Two keys share one slot in a household robot's roof, and each works a small switch below; design one key that serves both places, 60,000 a year. Heights are from the roof's underside. The slot is 19.6 mm wide with round ends and 41.1 mm long overall, and its rim ends 4.2 mm up. The switch's plunger is 2.0 mm across and stands on the centre of the slot's end arc, 10.75 mm from the line between the keys. Its tip is 0.9 mm down and the switch body's top 2.9 mm down. It moves 0.5 mm at 2.5 N. Bosses under the roof leave 12 mm to each side of the slot's centre line. The key must not fall out or rattle, and a finger should find it without looking.

The key drops in from below, so a flange can hold it. The flange is 1.2 mm thick and reaches 1.2 mm under the roof all round the arc. Above it the body is 0.3 mm smaller than the slot on each side and ends 4.1 mm up, just below the rim. Moulded ABS gives flange, skin and stem in one shot. The underside is hollow, with side walls of about 1.6 mm, to keep the visible top from sinking. A spherical dish 1.3 mm deep guides the finger and leaves 1.2 mm of skin at its lowest point. The stem is a cross of two ribs, 4 mm long and 0.7 mm thick at the skin. A socket 1.2 mm deep, cut into its end, fits over the plunger and centres the key. Its end stands 0.8 mm above the switch body, so 0.3 mm remains when the key is pressed.

A solid stem would put 4 mm of plastic behind 1.2 mm of skin and leave a sink mark in the dish; the ribs are less than 60% as thick as the skin. The flat face of each key stands 0.15 mm back from the line between the keys, which leaves 0.3 mm between them, as at the slot's sides. At 0.05 mm the faces would be only 0.1 mm apart, which tolerances and a key's tilt can use up, so the keys might rub.

The model, in CadQuery:

```python
"""Button key. The rear of the two dished keys; its flange is caught under the roof, and its stem sits on the switch's plunger.

The roof's underside is at z = 72, and the line between the keys at y = -91, with the robot's rear toward +y."""

import cadquery as cq

DRAFT = 1.0
WALL = 2.0
HEIGHT = 76.0
DISC_Z = 74.0
ROOF_Z = DISC_Z - WALL
BUTTON_Y, BUTTON_PITCH, BUTTON_W = -91.0, 21.5, 19.0
KEY_BOARD = (38.0, 44.0, 1.2)
KEY_BOARD_Z = 66.5
KEY_HEIGHT = 3.4
KEY_STEM_D = 2.0

BUTTON_SPOT = (0, BUTTON_Y + BUTTON_PITCH / 2)


def half(z, grow, gap=0.15):  # the gap is from the line between the keys
    r = BUTTON_W / 2 + grow
    x, y = BUTTON_SPOT
    return (
        cq.Workplane("XY", origin=(0, 0, z))
        .moveTo(x - r, BUTTON_Y + gap)
        .lineTo(x + r, BUTTON_Y + gap)
        .lineTo(x + r, y)
        .threePointArc((x, y + r), (x - r, y))
        .close()
    )


stem_z = KEY_BOARD_Z + KEY_BOARD[2] + KEY_HEIGHT
stem_length = DISC_Z - 0.4 - (stem_z - 1.2)

flange = half(ROOF_Z - 1.2, 1.5).extrude(1.2)
body = half(ROOF_Z, 0).extrude(HEIGHT + 0.1 - ROOF_Z, taper=DRAFT)
pocket = half(ROOF_Z - 1.2, -1.6, 1.5).extrude(DISC_Z - 0.4 - (ROOF_Z - 1.2), taper=DRAFT)

# a cross, thin enough to leave no sink mark in the dish
cross = (
    cq.Workplane("XY")
    .rect(4, 0.7)
    .extrude(stem_length, taper=DRAFT)
    .union(cq.Workplane("XY").rect(0.7, 4).extrude(stem_length, taper=DRAFT))
    .rotate((0, 0, 0), (1, 0, 0), 180)
    .translate((*BUTTON_SPOT, DISC_Z - 0.4))
)
plunger = cq.Workplane("XY", origin=(*BUTTON_SPOT, stem_z - 1.2)).circle((KEY_STEM_D - 0.02) / 2).extrude(1.2)
dish = cq.Workplane("XZ", origin=(*BUTTON_SPOT, HEIGHT + 19)).sphere(20.2)

result = flange.union(body).cut(pocket).union(cross).cut(plunger).cut(dish)
```
